Design the first bone of a robot finger; three long fingers per hand, 150 a year. It swings 75° toward the palm.

Origin at the knuckle pivot, x along the finger, z to its back, in mm:
- Knuckle: a 2.5 mm pin fixed in a fork with a 10.7 mm gap; the fork's end has 8.5 mm radius.
- A servo rod pulls and pushes with 200 N on a 2 mm pin at (-4.0, 4.8). Its eye is 2 mm thick, on the centreline.
- The next bone pivots at (41, 0) on a 2 mm pin that we hold. Its tongue is 10.1 mm wide, with 7.6 mm radius. As we swing, it bends from 12° to 89° toward the palm.
- A 1.5 mm thick link passes lengthwise through us, centred 1.65 mm to one side. With the finger open, it runs from a 2 mm pin across the knuckle's fork at (-3.2, -3.8) to (37.9, 3.7) on the next bone.
- A second link, 1.65 mm to the other side, starts from a 2 mm pin that we hold at (37.7, -2.6).
- A rubber pad, 8 x 9 x 1, is glued on the palm side at x = 22.

Fingers stand 21.5 mm apart.

Two links, a rod eye and two joints cross inside a piece about 17 mm wide. Milling those narrow slots would take many set-ups, so it is sintered in PA12 and then reamed for its pins.

The root is a tongue 10.1 mm wide, which leaves 0.3 mm each side in the knuckle's fork. The far end is a fork with the same 10.7 mm gap and cheeks about 3 mm thick, which grip the next pivot's pin. Holes that turn on a pin are 0.05 mm over its size, and holes that hold one are 0.04 mm under.

The servo's eye gets a slot 2.6 mm wide. That leaves 7.5 mm of tongue on its pin, so 200 N presses with 200 / (2 × 7.5) = 13 MPa, modest for PA12.

The link from the hand runs in a 2.1 mm lane, open to the palm side, and the second link starts in the far fork's gap. Below the knuckle the root is cut away for the sweep of the hand's link pin. A shallow groove across the palm side keeps the rubber pad from sliding along the finger; sideways, only its glue holds it.

CAD program (CadQuery, mm):

```python
"""Long first segment."""

import math
import cadquery as cq


def polar(r, angle):
    return r * math.cos(math.radians(angle)), r * math.sin(math.radians(angle))


def block(x0, x1, y0, y1, z0, z1):
    return cq.Workplane("XY").box(x1 - x0, y1 - y0, z1 - z0, centered=False).translate((x0, y0, z0))


def row_at(rows, x):
    """The row at x, on a curve through the given ones that never overshoots them."""
    rates = [[(v - u) / (b[0] - a[0]) for u, v in zip(a, b)] for a, b in zip(rows, rows[1:])]
    slopes = [rates[0], *([2 * p * q / (p + q) if p * q > 0 else 0 for p, q in zip(a, b)] for a, b in zip(rates, rates[1:])), rates[-1]]
    k = min(max(sum(r[0] <= x for r in rows) - 1, 0), len(rows) - 2)
    h = rows[k + 1][0] - rows[k][0]
    t = (x - rows[k][0]) / h
    if not 0 <= t <= 1:
        return [v + (x - rows[k + (t > 1)][0]) * s for v, s in zip(rows[k + (t > 1)], slopes[k + (t > 1)])]
    return [(1 + 2 * t) * (1 - t) ** 2 * a + t * (1 - t) ** 2 * h * p + t * t * (3 - 2 * t) * b + t * t * (t - 1) * h * q for a, b, p, q in zip(rows[k], rows[k + 1], slopes[k], slopes[k + 1])]


def girth(rows, x):
    """The outline at x as fine points (y, z) from the top toward +y, and the way run to each."""
    _, half, top, bottom, n = row_at(rows, x)
    points = []
    for k in range(361):
        s, c = math.sin(math.radians(k)), math.cos(math.radians(k))
        r = (abs(s) ** n + abs(c) ** n) ** (-1 / n)
        points.append((half * r * s, (top + bottom) / 2 + (top - bottom) / 2 * r * c))
    run = [0]
    for a, b in zip(points, points[1:]):
        run.append(run[-1] + math.dist(a, b))
    return points, run


def around(curve, x, share):
    """The point at this share of the way round an outline."""
    points, run = curve
    way = share % 1 * run[-1]
    k = min(sum(r <= way for r in run) - 1, len(points) - 2)
    t = (way - run[k]) / (run[k + 1] - run[k])
    return cq.Vector(x, *(a * (1 - t) + b * t for a, b in zip(points[k], points[k + 1])))


def flowing(rows, x0, x1, step=10, count=20):
    cuts = max(round((x1 - x0) / step), 1)
    wires = []
    for i in range(cuts + 1):
        x = x0 + (x1 - x0) * i / cuts
        curve = girth(rows, x)
        points = [around(curve, x, 0.37 + k / count) for k in range(count)]
        edge = cq.Edge.makeSpline(points, periodic=True, parameters=list(range(count + 1)))
        wires.append(cq.Wire.assembleEdges([edge]))
    return cq.Workplane(obj=cq.Solid.makeLoft(wires))


def slab(points, half=60):
    """A side view (x, z) drawn right through along y."""
    return cq.Workplane("XZ", origin=(0, half, 0)).polyline(points).close().extrude(2 * half)


def disc(x, r, half=60):
    return cq.Workplane("XZ", origin=(x, half, 0)).circle(r).extrude(2 * half)


def pin_holes(spots, d, half=10):
    return cq.Workplane("XZ", origin=(0, half, 0)).pushPoints(spots).circle(d / 2).extrude(2 * half)


PIN = 2
KNUCKLE_PIN = 2.5
LANE = (0.6, 2.7)
TONGUE = 5.05
FORK = 5.35
JOINT_R = (8.5, 7.6)  # knuckle and middle joint
JOINT_HALF = (8.7, 8.3)
LEVER_R, ANCHOR_R = 6.3, (5, 4.2)
PALM_SIDE, BACK_SIDE = 230, 130  # where a link's two pins stand in the open hand
REST = 12  # curl of the middle joint in the open hand
CURL = 75
LENGTH = 41
PAD = 8
PLAY, GRIP = 0.05, 0.04  # in the pins' holes

(r0, r1), (w0, w1) = JOINT_R, JOINT_HALF
rows = (
    (0, w0, r0 - 0.1, 0.1 - r0, 3.4),
    (LENGTH / 2, (w0 + w1) / 2 + 0.1, (r0 + r1) / 2 + 0.2, 0.1 - (r0 + r1) / 2, 3),
    (LENGTH, w1, r1 - 0.1, 0.1 - r1, 3.4),
)
piece = flowing(rows, -9, LENGTH + 9)

# the fork at the middle joint
beyond = block(LENGTH, LENGTH + 20, -60, 60, -15, 15).cut(disc(LENGTH, r1))
between = slab(
    [(LENGTH + x, z) for x, z in [(-0.68 * r1, 15), (-0.68 * r1, 0), (-r1 - 0.4, 0), (-r1 - 0.4, -15), (15, -15), (15, 15)]],
    FORK,
).union(disc(LENGTH, r1 + 0.35, FORK))
piece = piece.cut(beyond).cut(between)

# the link's lane
piece = piece.cut(block(-10, LENGTH, -LANE[1], -LANE[0], -15, 1.4))
piece = piece.cut(block(9.5, LENGTH, -LANE[1], -LANE[0], -15, r1 - 2.2))

# what is cut from the root: round its tongue, and the sweep of the anchor pin
behind = block(-20, 0, -60, 60, -15, 15).cut(disc(0, r0))
below = slab([(0, -r0), (r0 - 3, -r0), (r0 + 3.5, -r0 - 0.4), (r0 + 3.5, -15), (0, -15)])
sweep = slab([(0, 0), polar(14, PALM_SIDE - 38), polar(18, 270), polar(14, PALM_SIDE + CURL + 28)]).cut(disc(0, ANCHOR_R[0] - 1.35))
beside = (
    slab([(3.5, 15), (-15, 15), (-15, -15), (r0 + 4, -15), (r0 + 4, -r0), (r0 + 0.3, -r0 + 4), (0, 0), (3.5, 0)], 15)
    .union(disc(0, r0 + 0.3, 15))
    .cut(block(-20, 20, -TONGUE, TONGUE, -20, 20))
)
piece = piece.cut(behind).cut(below).cut(sweep).cut(beside)

# the servo's eye
piece = piece.cut(block(-10, 1.8, -1.3, 1.3, 2.2, 10)).cut(block(-10, -3, -1.3, 1.3, -4, 10))

# the pad's seat
pad_x = LENGTH / 2 + 1.5
pad_z = row_at(rows, pad_x)[3] + 0.55
piece = piece.cut(block(pad_x - PAD / 2 - 0.2, pad_x + PAD / 2 + 0.2, -10, 10, pad_z - 3, pad_z))

# the pins' holes
anchor = polar(ANCHOR_R[1], PALM_SIDE - REST)
piece = piece.cut(pin_holes([(0, 0)], KNUCKLE_PIN + PLAY))
piece = piece.cut(pin_holes([polar(LEVER_R, BACK_SIDE), (LENGTH, 0), (LENGTH + anchor[0], anchor[1])], PIN - GRIP))

result = piece
```
